This block carries a robot's body up and down a mast. From the lift pinion's axis, x is sideways, z up, and y runs from the body's spine plate toward the mast.

- Spine plate on y 0, M5 screws at x −14 and 8, z ±70.
- Two rail blocks on y 46, centred on x 8, z ±55.5, each with M3 threads on a 25 square.
- Pinion 30 across, in a 17 × 35 × 10 bearing at y 23 to 33. A 36 mm clutch cup reaches y 20.5.
- Fixed rack: tooth tips at x −12, front at y 42, screw heads to y 38. With the lift down, its lowest screw (x −22, z 35) needs a key from the front.
- The column's slot runs from x −24 to 30.
- Below, a cable saddle with one M4 at x 8, y 24; on top, a 44 × 8 safety strip.
- Pitching moment 40 N m.
- 50 a year.

A moment of 40 N m over blocks 111 mm apart is 360 N on each, or 90 N a screw. The load is modest, but bearing, rail and rack must stay in line. So the carriage is milled from one piece of 6061-T6, 48 × 160 × 46 mm, which leaves 3 mm on each side in the slot.

The bearing's seat is bored to 34.98 mm for a press fit, against a shoulder where the bore narrows to 31.5 mm for the pinion. Toward the spine it widens to 37.5 mm round the clutch cup. Outline, seat and the holes of the spine's face are cut in one set-up.

A rebate beyond x −10 and y 36 clears the rack's teeth and its screw heads by 2 mm, and opens the bore so that pinion and rack can mesh. A scallop in the edge lets the key reach the lowest rack screw. The block screws are sunk, with 12.5 mm under their heads, and are driven from the spine's side.

CAD program (CadQuery, mm):

```python
"""Carriage. About the pinion's axis, y from the face that takes the spine."""

import math
import cadquery as cq

WALL = 3  # of the torso's shell, on whose inside the spine lies
CLEAR = {2.2: 2.5, 2.5: 2.9, 2.9: 3.2, 3: 3.4, 4: 4.5, 5: 5.5, 8: 9}  # clearance holes, by screw


def grid(xs, ys):
    return [(x, y) for x in xs for y in ys]


def both(v, middle=0):
    return middle - v, middle + v


MAST_SLOT_PITCH = 30
RAIL_X, MAST_FRONT = 8, 99
RACK_SLOT_X = RAIL_X - MAST_SLOT_PITCH
LIFT_TRAVEL = 450
RAIL_Z = 438
RAIL_L = 620
BLOCK_L = 59
BLOCK_H = 16
BLOCK_HOLES = grid(both(12.5), both(12.5))
BLOCK_Z = (RAIL_Z + BLOCK_L / 2, RAIL_Z + RAIL_L - LIFT_TRAVEL - BLOCK_L / 2)
LIFT_MODULE = 1.5
PINION_Z = sum(BLOCK_Z) / 2
LIFT_PITCH = math.pi * LIFT_MODULE
RACK_Z = PINION_Z - 4.5 * LIFT_PITCH
RACK_HOLES = [56 + 105 * k for k in range(5)]
TORSO_D, TORSO_Y = 150, -35
SPINE_REAR = TORSO_Y + TORSO_D / 2 - WALL
CARRIAGE_X, CARRIAGE_H, CARRIAGE_D = (-21, 27), 160, MAST_FRONT - BLOCK_H - SPINE_REAR
CARRIAGE_REBATE_X, CARRIAGE_REBATE_Y, CARRIAGE_GRIP = -10, 36, 12.5
CARRIAGE_SCREWS, CARRIAGE_THREAD_L, CLAMP_THREAD_L, CARRIAGE_R = grid((-14, RAIL_X), both(70)), 13, 9, 2
CARRIAGE_BLOCK_HOLES = [(RAIL_X + u, z - PINION_Z + v) for z in BLOCK_Z for u, v in BLOCK_HOLES]
LIFT_BEARING, LIFT_BEARING_Y, PINION_WAY_D = (17, 35, 10), 33, 31.5  # 6003; its seat ends so deep in the carriage
CUP_D = 36
LIFT_SEAT_D, LIFT_LEAD_D = LIFT_BEARING[1] - 0.02, CUP_D + 1.5  # N7 under the ring, and wider round the cup
SCALLOP_D, SCALLOP_AT = 16, (RACK_SLOT_X - 3.5, RACK_Z + RACK_HOLES[0] - PINION_Z)  # for the key of the rack's lowest screw
CARRIAGE_CLAMP_Y = 24

# plate, with the pinion's way and the bearing's seat
carriage = (
    cq.Workplane("XZ")
    .moveTo(sum(CARRIAGE_X) / 2, 0)
    .rect(CARRIAGE_X[1] - CARRIAGE_X[0], CARRIAGE_H)
    .extrude(-CARRIAGE_D)
    .edges("|Y")
    .fillet(CARRIAGE_R)
    .pushPoints([(0, 0)])
    .hole(PINION_WAY_D)
    .pushPoints([(0, 0)])
    .hole(LIFT_SEAT_D, LIFT_BEARING_Y)
    .pushPoints([(0, 0)])
    .hole(LIFT_LEAD_D, LIFT_BEARING_Y - LIFT_BEARING[2])
)

# lead-in of the seat
carriage = (
    carriage.edges("%CIRCLE")
    .filter(lambda e: abs(e.radius() - LIFT_SEAT_D / 2) < 0.01 and e.Center().y < LIFT_BEARING_Y - 1)
    .chamfer(0.5)
)

rebate = (
    cq.Workplane("XY")
    .box(
        CARRIAGE_REBATE_X - CARRIAGE_X[0],
        CARRIAGE_D - CARRIAGE_REBATE_Y,
        CARRIAGE_H,
        centered=(False, False, True),
    )
    .translate((CARRIAGE_X[0], CARRIAGE_REBATE_Y, 0))
)
carriage = carriage.cut(rebate)

# screw holes from the spine's face, and the scallop
carriage = (
    carriage.copyWorkplane(cq.Workplane("XZ"))
    .pushPoints(CARRIAGE_BLOCK_HOLES)
    .cboreHole(CLEAR[3], 6.5, CARRIAGE_D - CARRIAGE_GRIP)
    .pushPoints(CARRIAGE_SCREWS)
    .cboreHole(4.2, 5, CARRIAGE_THREAD_L, depth=CARRIAGE_THREAD_L + 3)
    .pushPoints([SCALLOP_AT])
    .hole(SCALLOP_D)
)

# clamp's screw hole, from below
clamp_plane = cq.Plane(origin=(RAIL_X, CARRIAGE_CLAMP_Y, -CARRIAGE_H / 2), xDir=(1, 0, 0), normal=(0, 0, -1))
carriage = (
    carriage.copyWorkplane(cq.Workplane(clamp_plane))
    .pushPoints([(0, 0)])
    .cboreHole(3.3, 4, CLAMP_THREAD_L, depth=CLAMP_THREAD_L + 3)
)

result = carriage
```
